- Purpose: close the end of a linear guide's block so that grease and debris stay in, without rubbing, since rubbing would shed dust in a cleanroom.
- Datum: the centre of the guide's four ball rows.
- Rail: walls at x ±20, floor at height -7.9; tracks of 2.5 mm radius, centred within 0.12 mm of x ±19.7, heights ±3.3.
- Above: the underside of a part that travels with the wiper, at height 8.6.
- In front: a plastic cap whose boss stands 1 mm proud. The boss is an 8.4 mm disc crossed by a round-ended bar, 19.6 x 5.6 mm, lying along x.
- Behind: a flat steel plate, screwed down onto the boss.
- Mineral grease; up to 500 mm/s.
- 600 a year.

Because nothing may rub, the outline is a close gap and not a lip seal. The body is 39.4 mm wide, 0.3 mm clear of each rail wall and 0.5 mm above the floor. Four round lobes of 2.1 mm radius fill the tracks, with at least 0.28 mm left.

NBR withstands mineral grease, and a chance touch on the ground tracks does no harm. The part is flat, so it is laser cut from 1 mm sheet; no mould is needed.

The opening copies the cap's boss without play. The boss therefore sets the wiper's position, and with it the gap all round. Sheet and boss are both nominally 1 mm thick, but rubber sheet of that thickness commonly varies by 0.1 to 0.2 mm. Pressed down to the boss, a sheet 0.1 mm too thick would bulge by about 0.4 mm (450 mm² x 0.1 mm, let out along 106 mm of edge 1 mm high), more than the gap to the rail. The wipers are therefore cut only from sheet that gauges 0.8 to 1.0 mm. The steel plate then comes to rest on the boss and holds the rubber flat within 0.2 mm, without squeezing it out toward the rail.

The part in build123d (millimetres):

```python
"""Wiper, lying flat: y is the height from the centre of the ball rows, and z = 0 is the face on the cap."""

from build123d import *

SIDES = (-1, 1)
RAIL_H = 23
CHANNEL_W = 40
FLOOR_T = 8
GUIDE_GAP = 0.6
GUIDE_Z, ROW_STEP = 15.9, 6.6
BALL_X, ROW_Z = (CHANNEL_W - GUIDE_GAP) / 2, [GUIDE_Z + way * ROW_STEP / 2 for way in SIDES]
BLOCK_W = CHANNEL_W - 2 * GUIDE_GAP
BLOCK_STEP = RAIL_H + 1 - GUIDE_Z
BLOCK_BOTTOM = FLOOR_T + 0.8 - GUIDE_Z
ROWS = [z - GUIDE_Z for z in ROW_Z]
CAP_SCREW_X = 7
CAP_BOSS_D, CAP_BOSS_W = 8.4, 5.6  # fills the wiper's hole: it locates the rubber, and keeps the screws from squeezing it
WIPER_LIP_R = 2.1
WIPER_T = 1
WIPER_GAP = 0.3
FROM_EDGE = (Align.CENTER, Align.MIN)


def cap_sketch(inset, lip_r=0):
    """The outline that block, cap, wiper and wiper plate share, drawn in by inset, with lips that reach into the rail's tracks."""
    with BuildSketch(mode=Mode.PRIVATE) as outline:
        with Locations((0, BLOCK_BOTTOM + inset)):
            Rectangle(BLOCK_W - 2 * inset, BLOCK_STEP - BLOCK_BOTTOM - 2 * inset, align=FROM_EDGE)
        if lip_r:
            with Locations(*[(side * BALL_X, z) for side in SIDES for z in ROWS]):
                Circle(lip_r)
    return outline.sketch


def cap_boss_sketch():
    with BuildSketch(mode=Mode.PRIVATE) as boss:
        Circle(CAP_BOSS_D / 2)
        SlotCenterToCenter(2 * CAP_SCREW_X, CAP_BOSS_W)
    return boss.sketch


with BuildPart() as wiper:
    extrude(cap_sketch(WIPER_GAP - GUIDE_GAP, WIPER_LIP_R) - cap_boss_sketch(), amount=WIPER_T)

result = wiper.part
```
